Part wanted: the pressure piece between a cam lever and the frame in a bicycle's wheel clamp.

Datum is the outer face of the steel frame end, on the axle's axis. A 5 mm rod runs through the middle. The frame end has an open slot for the axle, 10.2 mm wide at the rear wheel and 9.3 mm at the front, and the piece bridges it. From outside, the lever's hardened cam, of 8 mm radius and 12 mm width, with a 5.4 mm gap in the middle for the rod, rolls on the piece and presses with up to 9 kN. The cam's pressing surface stands 5 mm from the datum when closed.

The chain tries to drag the axle along the slot, so the piece must grip the painted frame. It gets wet and salty. We need 4,000 a year, two for each bicycle.

The grip and the cam both ask for hard steel. The cam touches along only 12 - 5.4 = 6.6 mm, so the contact pressure is √(9,000 / 6.6 x 115,000 / (π x 8)) = about 2,500 MPa, which would dent a soft cap. I use 42CrMo4, turned, serrated, hardened and plated.

The disc is 18 mm across and 5 mm thick. Outside the 10.2 mm slot that leaves a band almost 4 mm wide to bear on the frame. The face toward the frame has 30 radial V grooves, up to 0.87 mm deep at the rim, with crests 0.15 mm wide. The narrow crests cut through the paint and hold by shape as well as by friction.

The outer face is flat and 15 mm across, wider than the cam. Its edge is bevelled down to the rim. The 5.2 mm hole lets the rod slide as the cam closes.

The part in FreeCAD (millimetres):

```python
"""Skewer cap."""

from math import pi
import FreeCAD as App
import Part
from FreeCAD import Vector

SKEWER_CAP = 5
SKEWER_R, SERRATIONS, RIDGE = 9, 30, 0.15  # teeth that bite the dropouts, and the width of their crests


def groove_depth(r):
    return pi * r / SERRATIONS - RIDGE / 2


def groove_profile(x):
    depth = groove_depth(x)
    points = [(-depth - 0.03, -0.03), (depth + 0.03, -0.03), (0, depth), (-depth - 0.03, -0.03)]
    return Part.makePolygon([Vector(x, y, z) for y, z in points])


def serrate(body, r):
    """Radial V grooves in the face z = 0, out to r."""
    groove = Part.makeLoft([groove_profile(1.5), groove_profile(r + 0.5)], True, True)
    grooves = [
        groove.rotated(Vector(0, 0, 0), Vector(0, 0, 1), i * 360 / SERRATIONS)
        for i in range(SERRATIONS)
    ]
    return body.cut(grooves)


profile = [(2.6, 0), (SKEWER_R, 0), (SKEWER_R, 3), (7.5, SKEWER_CAP), (2.6, SKEWER_CAP), (2.6, 0)]
cap = Part.Face(Part.makePolygon([Vector(x, 0, z) for x, z in profile])).revolve(
    Vector(0, 0, 0), Vector(0, 0, 1), 360
)

result = serrate(cap, SKEWER_R)
Part.show(result)
```
